Top member of an air shower's door frame, between two jambs; 600 a year. Datum: doorway's middle at the roof's underside, x toward the hinges, y up, z outward from the booth's face.

The doorway is 770 wide. The jambs' faces are 32 wide, their reveals at x = ±351.5, their stops at ±330 from z = −45 to −75. The shut leaf's top is at y = −38, z = 0 to −40; its seal needs a face 5 behind it. Leave 1.5 under the roof for sealant.

It carries:
- closer shoe, on the face: M5 at x = 233 and 297, y = −21; 20/0.037 = 540 N
- magnet lock, below y = −55, z = −60: M5 at x = −310 and −160, cable plug 11 at −235; 1,800 N
- door stay, same level: M6 at x = 125, 150, 210, 235; 300 x 618/114 = 1,630 N
- contact, 10 across, above the leaf: x = −80, z = −20

Backings inside the head take the screws: a U of 3 sheet with clinch nuts M5 behind the shoe, and plates 5 thick, tapped M5 over the lock and M6 over the stay.

Four bends in one strip of 1.5 stainless 304 give face, reveal, stop and back. The open side looks up at the roof, where nobody sees it, and ends 1.5 below it for the sealant.

The face is 32 high, like the jambs', and leaves 4.5 above the leaf. The rebate is 45 deep, so 5 remain behind the 40 leaf for the seal. The stop drops another 21.5 to y = −55 and is 30 deep, which gives lock and stay a flat seat.

The visible corners are mitred with the jambs. Lower down the head ends square at their reveals, and its rear part is cut back to x = ±330 to clear their stops.

All holes are laser-cut before folding: 5.5 for M5, 6.6 for M6, 11 for the plug and 10.2 for the contact. The stay loads each of its four screws with 1,630/4 = 408 N, or 408/(6 x 1.5) = 45 MPa on the hole's edge.

The model, in build123d:

```python
"""Frame head."""

from build123d import *

WIDTH = 1200
HEIGHT = 2100
SLIM_COLUMN, FAN_COLUMN = 145, 285
ROOF_BAND = 100
EAVES = HEIGHT - ROOF_BAND
DOORWAY = WIDTH - SLIM_COLUMN - FAN_COLUMN
STOUT = 1.5
LONG_R = 3
FIT = 0.2  # gap at a corner, a bonded edge or a sliding fit
CLEAR = {3: 3.4, 4: 4.5, 5: 5.5, 6: 6.6, 8: 9, 10: 11}
FRAME_FACE = 33.5
FRAME_DEEP, REBATE, STOP = 75, 45, 21.5
FRAME_GAP = 1.5
FRAME_R = LONG_R + STOUT
SHOE = (250, 14)
FOREARM_Y = 1999
SHOE_SCREW_X, SHOE_SCREW_Y, SHOE_PITCH = 15, -20, 64
LOCK_X = -235
LOCK_PITCH = 150
LOCK_Z = -60
LOCK_CABLE_HOLE = 11
STAY_PIVOT = (180, LOCK_Z)
STAY_HOLES = [(-55, 0), (-30, 0), (30, 0), (55, 0)]
REED_X = -80
REED_Z = -20
REED_D = 10
TOP = (Align.CENTER, Align.CENTER, Align.MAX)
CUT = Mode.SUBTRACT


def row(pitch, count):
    return [(k - (count - 1) / 2) * pitch for k in range(count)]


SHOE_HOLES = [(SHOE_SCREW_X + x, SHOE_SCREW_Y) for x in row(SHOE_PITCH, 2)]
LOCK_HOLES = [(x, 0) for x in row(LOCK_PITCH, 2)]
UP = Rot(-90, 0, 0)


def folded(points, t, plane=Plane.XY, radii=None):
    """Section of bent sheet: one face follows the points, the metal lies on their left, inside radii are t unless given."""
    face = [Vector(p) for p in points]
    ways = [(b - a).normalized() for a, b in zip(face, face[1:])]
    left = [Vector(-w.Y, w.X) for w in (ways[0], *ways, ways[-1])]
    back = [p + (a + b) * t / (1 + a.dot(b)) for p, a, b in zip(face, left, left[1:])]
    with BuildSketch(plane) as section:
        with BuildLine():
            for side, corners in ((1, face), (-1, back)):
                at = corners[0]
                for corner, a, b, r in zip(corners[1:], ways, ways[1:], radii or [t] * len(ways)):
                    turn = a.cross(b).Z
                    reach = (r + t if turn * side > 0 else r) * abs(turn) / (1 + a.dot(b))
                    Line(at, corner - a * reach)
                    at = TangentArc(corner - a * reach, corner + b * reach, tangent=a) @ 1
                Line(at, corners[-1])
            Line(face[0], back[0])
            Line(face[-1], back[-1])
        make_face()
    return section.sketch


def pierce(points, d, plane=Plane.XY, reach=5):
    """Round holes through the sheet that lies at the plane."""
    with BuildSketch(plane) as holes:
        with Locations(*points):
            Circle(d / 2)
    extrude(holes.sketch, reach, both=True, mode=CUT)


def frame_section(plane):
    """Face, reveal, stop and back of the frame; the sketch's x is the head's y, and the open side looks up at the roof, y = 0."""
    stop = -FRAME_FACE - STOP
    return folded([(-FRAME_GAP, 0), (-FRAME_FACE, 0), (-FRAME_FACE, -REBATE), (stop, -REBATE), (stop, -FRAME_DEEP), (-FRAME_GAP, -FRAME_DEEP)],
                  STOUT, plane, [LONG_R] * 4)


end, flat = DOORWAY / 2, FRAME_FACE - FRAME_R
with BuildPart() as head:
    extrude(frame_section(Plane.YZ), end, both=True)
    with BuildSketch():  # mitres
        Polygon((end, 0), (end - flat, -flat), (end - FRAME_FACE, -flat), (end - FRAME_FACE, -FRAME_DEEP), (end, -FRAME_DEEP), align=None)
        mirror(about=Plane.YZ)
    extrude(amount=FRAME_DEEP, both=True, mode=CUT)
    with Locations((-end, 0, FRAME_R - REBATE), (end, 0, FRAME_R - REBATE)):  # coped round the jambs' stops
        Box(2 * (FRAME_FACE + STOP), 2 * FRAME_DEEP, FRAME_DEEP, align=TOP, mode=CUT)
    pierce([(SHOE[0] + x, FOREARM_Y - EAVES + y) for x, y in SHOE_HOLES], CLEAR[5])
    pierce([(REED_X, REED_Z)], REED_D + FIT, Plane.XZ.offset(FRAME_FACE))
    over_lock = Plane(Pos(LOCK_X, -FRAME_FACE - STOP, LOCK_Z) * UP)
    pierce(LOCK_HOLES, CLEAR[5], over_lock)
    pierce([(0, 0)], LOCK_CABLE_HOLE, over_lock)
    pierce(STAY_HOLES, CLEAR[6], Plane(Pos(STAY_PIVOT[0], -FRAME_FACE - STOP, STAY_PIVOT[1]) * UP))

result = head.part
```
